Design the panel that closes the back of a delivery robot's two drawer bays, braces its rear posts and carries electrical units; 100 a year. From the robot's middle, with +x to its own left, and from the floor, the posts' M5 threads are at x ±160, z 240, 500 and 755; the posts' outer sides are at ±170, and plates lie at z 190.8 and 805. Drawer sides, slides and racks pass through at x ±133 to ±148, z 425 to 506 and 629 to 710. Behind it sit two 60 mm fans at x ±68, z 320 (holes ±25), a contactor at 75, 268 (holes ±26 across) and a power board at −82, 242 (holes ±66, ±41). M12 spring plungers at x 0, z 450 and 654 push forward with 22 N. A cable bundle needs a 36 mm grommet hole at 14, 245. All units are serviced from behind.

Nothing here needs depth, so the wall is one flat sheet of 1.9 mm 5052 aluminium, laser cut and powder coated. It measures 338 × 612 mm, 1 mm short of the posts' sides and of the plates, and six 5.5 mm holes take the post screws.

Technicians work from behind with no hand inside the bays, so the fans and contactor screw into M4 clinch nuts, in 5.4 mm holes. The power board stands on pressed-in M3 standoffs in 4.2 mm holes.

The fan grilles are cut in the sheet itself: seven slots 5.5 mm high at 8 mm pitch, with the tips of their round ends on a 56 mm circle. They leave about two thirds of the fan's opening free and save a separate guard on the bay side.

Four windows of 21 × 88 mm pass the drawer sides and slides, with at least 1.5 mm beside the slides and 3 mm above the drawer sides. The plungers sit in 12.4 mm holes.

CAD program (build123d, mm):

```python
"""Rear wall. Drawn with the robot's z as its y."""

import math
from build123d import *

SIDES = (1, -1)
CUT = Mode.SUBTRACT


def pair(x, y):
    return [(x, y), (-x, y)]


def four(x, y):
    return pair(x, y) + pair(x, -y)


def moved(points, by):
    return [(x + by[0], y + by[1]) for x, y in points]


PLATE_T = 4.76
SHEET_T = 1.9
CLEAR = {3: 3.4, 4: 4.5, 5: 5.5, 6: 6.6, 8: 9}
CLINCH_HOLE = {3: 4.2, 4: 5.4}
FRONT_SEAMS = [409, 613]
FLOOR_Z = 186
TOP_Z = 805
FLOOR_TOP = FLOOR_Z + PLATE_T
TRUNK = (14, 162)
GROMMET_HOLE = 36
POWER_HOLES = four(66, 41)
POWER_AT = (-82, 242)
CONTACTOR_AT = (75, 268)
CONTACTOR_HOLES = pair(26, 0)
FAN = 60
FANS = pair(68, 320)
FAN_HOLES = four(25, 25)
POST = 20
POST_X = 160
WALL_X = POST_X - POST / 2
WALL_ZS = (FLOOR_TOP + 1, TOP_Z - 1)
BAY_X = WALL_X - SHEET_T
DRAWER_ZS = [z + 11 for z in FRONT_SEAMS]
BACK_SCREW_ZS = [240, 500, 755]
BACK_WAY = (TRUNK[0], 245)
CARRIER_H = 86
PLUNGER_Z = 30


def holes(points, d):
    with Locations(*points):
        Circle(d / 2, mode=CUT)


CONTACTOR_SCREWS = moved(CONTACTOR_HOLES, CONTACTOR_AT)
POWER_SCREWS = moved(POWER_HOLES, POWER_AT)


def on_drawers(ys, h):
    """Points (x, z) at that height on both drawers, the lower one's first; ys holds their x here."""
    return [(y, z + h) for z in DRAWER_ZS for y in ys]


FAN_NUTS = [h for fan in FANS for h in moved(FAN_HOLES, fan)]

with BuildPart() as p:
    with BuildSketch():
        with Locations((0, sum(WALL_ZS) / 2)):
            RectangleRounded(2 * POST_X + POST - 2, WALL_ZS[1] - WALL_ZS[0], 5)
        holes([h for z in BACK_SCREW_ZS for h in pair(POST_X, z)], CLEAR[5])
        for x, z in FANS:  # grilles
            for offset_z in range(-24, 25, 8):
                with Locations((x, z + offset_z)):
                    SlotOverall(2 * math.sqrt((FAN / 2 - 2) ** 2 - offset_z**2), 5.5, mode=CUT)
        holes(FAN_NUTS + CONTACTOR_SCREWS, CLINCH_HOLE[4])
        holes(POWER_SCREWS, CLINCH_HOLE[3])
        holes([BACK_WAY], GROMMET_HOLE)
        holes(on_drawers([0], PLUNGER_Z), 12.4)
        with Locations(*on_drawers([side * (BAY_X - 9) for side in SIDES], CARRIER_H / 2 + 2)):  # the drawers' tails pass through
            RectangleRounded(21, CARRIER_H + 2, 2, mode=CUT)
    extrude(amount=SHEET_T)

result = p.part
```
